Grip decides how fast this small robot gets away, and the tyre provides it. The track is smooth, matt black, indoors and dry.

The aluminium hub offers a seat 25 mm in diameter and 20 mm wide, between two rims of 26 mm. A set screw sits in a radial hole, 3.4 mm wide at the seat, 15.5 mm from the seat's inboard edge. A hex key must reach it with the tyre in place.

At 5,000 rpm the tread should move at about 8 m/s. Each tyre carries 1.1 N and pushes with up to 1.6 N. Nothing may reach further than 18 mm from the axle, as a sensor sits just beyond. We need 400 a year.

Eight metres a second at 5,000 rpm means a tread of about 31 mm, so the band is 3 mm thick on its 25 mm seat. It fills the full 20 mm between the rims. Silicone is soft and grips a smooth track.

Speed decides how it is held. At 524 rad/s and a mean radius of 14 mm, the hoop tension is 1,150 × 524² × 0.014² = 62 kPa. That stretches soft silicone by a few per cent, enough to lift a loose band off its seat. So the tyre is moulded directly onto the primed hub and bonded there.

The tread is smooth, and flares by 0.3 mm at both edges, to 31.6 mm. The key's hole is 4.2 mm wide, 0.8 more than the hub's, which gives the mould's pin a ring of metal to shut on.

The model, in CadQuery:

```python
"""Tyre. A smooth band whose edges flare a little. It is bonded to the hub, or it would lift off at full speed."""

import cadquery as cq

HUB_L = 22
HUB_RIM = 1
HUB_SEAT_D = 25
SET_SCREW_Z = 16.5
TYRE_D, TYRE_LIP, TYRE_LIP_W, TYRE_LIP_FLAT = 31, 0.3, 2, 0.3
TYRE_W = HUB_L - 2 * HUB_RIM
TYRE_HOLE_D = 4.2  # wider than the hub's hole, so that the mould's pin has a land to shut on

bore, tread, lip = HUB_SEAT_D / 2, TYRE_D / 2, TYRE_D / 2 + TYRE_LIP
# the flare leaves the tread tangentially
flare_r = (TYRE_LIP**2 + (TYRE_LIP_W - TYRE_LIP_FLAT) ** 2) / (2 * TYRE_LIP)

tyre = (
    cq.Workplane("XZ")
    .moveTo(bore, 0)
    .lineTo(lip, 0)
    .lineTo(lip, TYRE_LIP_FLAT)
    .radiusArc((tread, TYRE_LIP_W), flare_r)
    .lineTo(tread, TYRE_W - TYRE_LIP_W)
    .radiusArc((lip, TYRE_W - TYRE_LIP_FLAT), flare_r)
    .lineTo(lip, TYRE_W)
    .lineTo(bore, TYRE_W)
    .close()
    .revolve(360, (0, 0), (0, 1))
)
hole = (
    cq.Workplane("YZ", origin=(0, 0, SET_SCREW_Z - HUB_RIM))
    .circle(TYRE_HOLE_D / 2)
    .extrude(TYRE_D)
)

result = tyre.cut(hole)
```
